This is the middle length of a servo motor's housing: it grips the wound stator and takes its heat and 6.69 Nm of reaction torque. From the frame's front end, the steel stack runs from 11.5 to 73.8 mm; it is 55.09 mm across with one tab 2.4 mm wide and 0.4 mm high at 243°. End pieces with spigots 54.98 mm across and 3.5 mm long enter both ends, 78.5 mm apart, each sealed by an O-ring of 55 x 1 mm. Four M3 tie bolts pass lengthwise at radius 31.5 mm, at 31° and every 90° on, seen from the rear with 90° at the top. The body must stay within 60 mm square and leave a way along its corners for M5 screws with 8.5 mm heads, centred at radius 35 mm. It runs at up to 110 °C, and 20,000 are made a year.

Everything but the bore is constant along the length, so I extrude the section in 6063-T6, bolt holes included, and cut it to 78.5 mm.

The section is 59.5 mm square with corners cut back to 5.5 mm round the mounting screws. The wall at the 55 mm bore is 2.25 mm on the flats and 2.0 mm at the corners.

The frame goes on hot. At 110 °C aluminium has outgrown steel by about 0.06 mm, so 0.03 of the 0.09 mm interference remains.

The extruded hole is only 53.6 mm. I bore it from the rear down to the stack's front face, which leaves a 0.7 mm shoulder as the stop. A 2.7 mm groove in the extrusion takes the tab, where the wall is thick.

Each mouth is opened to 56.6 mm for 1.3 mm. This squeezes the O-ring by about 0.19 mm and cuts deeper than the groove, so the seal face is unbroken. Two small dimples sit in the top face near the rear end.

The model, in FreeCAD:

```python
"""Stator frame."""

import FreeCAD as App
import Part
from FreeCAD import Vector
from math import cos, radians, sin, sqrt

MOUNT_R = 35
ARM_R = 1  # edges of the four faces
FRAME_SIDE, FRAME_RELIEF_R, FRAME_HOLE = 59.5, 5.5, 3.3  # corner reliefs, concentric with the mounting holes
FRAME_Z = 9.5
CENTRE_Z = 88
FRAME_L = CENTRE_Z - FRAME_Z
TIE_R = 31.5
TIE_ANGLE = 31
TIE_ANGLES = [TIE_ANGLE + 90 * k for k in range(4)]
DIMPLE_X, DIMPLE_Z, DIMPLE_D = 8.2, 85.5, 1.2
BORE_D = 55
LAND_D, REGISTER_L, GROOVE_W, GROOVE_R = 53.6, 4, 2.7, 28.1  # the extruded bore stays as the stack's shoulder; its groove clocks the stack
ORING_SEAT_D = 56.6
ORING_SEAT_L = 1.3
LEAD_IN = 0.3
STACK_Z = 21
STATOR_ANGLE = 243


def polar(r, angle):
    return r * cos(radians(angle)), r * sin(radians(angle))


def body_outline(side, relief, edge=ARM_R):
    """The square with its four corners cut back for the mounting bolts."""
    half = side / 2
    centre = MOUNT_R / sqrt(2)
    arm = centre - relief
    mid = edge * (1 - 1 / sqrt(2))
    inner = centre - relief / sqrt(2)
    points = [
        (half, arm - edge),
        (half - mid, arm - mid),
        (half - edge, arm),
        (centre, arm),
        (inner, inner),
        (arm, centre),
        (arm, half - edge),
        (arm - mid, half - mid),
        (arm - edge, half),
        (edge - arm, half),
    ]
    edges = []
    for _ in range(4):
        p = [Vector(x, y, 0) for x, y in points]
        edges += [
            Part.Arc(p[0], p[1], p[2]).toShape(),
            Part.LineSegment(p[2], p[3]).toShape(),
            Part.Arc(p[3], p[4], p[5]).toShape(),
            Part.LineSegment(p[5], p[6]).toShape(),
            Part.Arc(p[6], p[7], p[8]).toShape(),
            Part.LineSegment(p[8], p[9]).toShape(),
        ]
        points = [(-y, x) for x, y in points]
    return Part.Face(Part.Wire(edges))


def frame_bore(face, way, depth):
    """(radius, z) of a bore that runs in along way from the end at face, with the O-ring's seat at its mouth."""
    r, seat, step = BORE_D / 2, ORING_SEAT_D / 2, ORING_SEAT_L
    return [(x, face + way * z) for x, z in [(seat + LEAD_IN, 0), (seat, LEAD_IN), (seat, step), (r + 0.2, step), (r, step + 0.2), (r, depth)]]


STATOR_FRAME_BORES = [frame_bore(FRAME_L, -1, CENTRE_Z - STACK_Z), frame_bore(0, 1, REGISTER_L)]


def turned_room(points):
    section = [(0, points[0][1]), *points, (0, points[-1][1]), (0, points[0][1])]
    face = Part.Face(Part.makePolygon([Vector(x, 0, z) for x, z in section]))
    return face.revolve(Vector(0, 0, 0), Vector(0, 0, 1), 360)


def make_groove():
    groove = Part.makeBox(4, GROOVE_W, FRAME_L, Vector(GROOVE_R - 4, -GROOVE_W / 2, 0))
    upright = [e for e in groove.Edges if e.BoundBox.ZLength > FRAME_L / 2]
    return groove.makeFillet(0.3, upright)


def make_stator_frame():
    frame = body_outline(FRAME_SIDE, FRAME_RELIEF_R).extrude(Vector(0, 0, FRAME_L))
    land = Part.makeCylinder(LAND_D / 2, FRAME_L)
    # the seams of the turned faces fall in the groove
    for room in [land, make_groove(), *(turned_room(bore) for bore in STATOR_FRAME_BORES)]:
        frame = frame.cut(room.rotated(Vector(0, 0, 0), Vector(0, 0, 1), STATOR_ANGLE))
    for angle in TIE_ANGLES:
        frame = frame.cut(Part.makeCylinder(FRAME_HOLE / 2, FRAME_L, Vector(*polar(TIE_R, angle), 0)))
    for x in (-DIMPLE_X, DIMPLE_X):
        mouth = Vector(x, FRAME_SIDE / 2, DIMPLE_Z - FRAME_Z)
        frame = frame.cut(Part.makeCone(DIMPLE_D / 2, 0, DIMPLE_D / 2, mouth, Vector(0, -1, 0)))
    return frame


result = make_stator_frame()
Part.show(result)
```
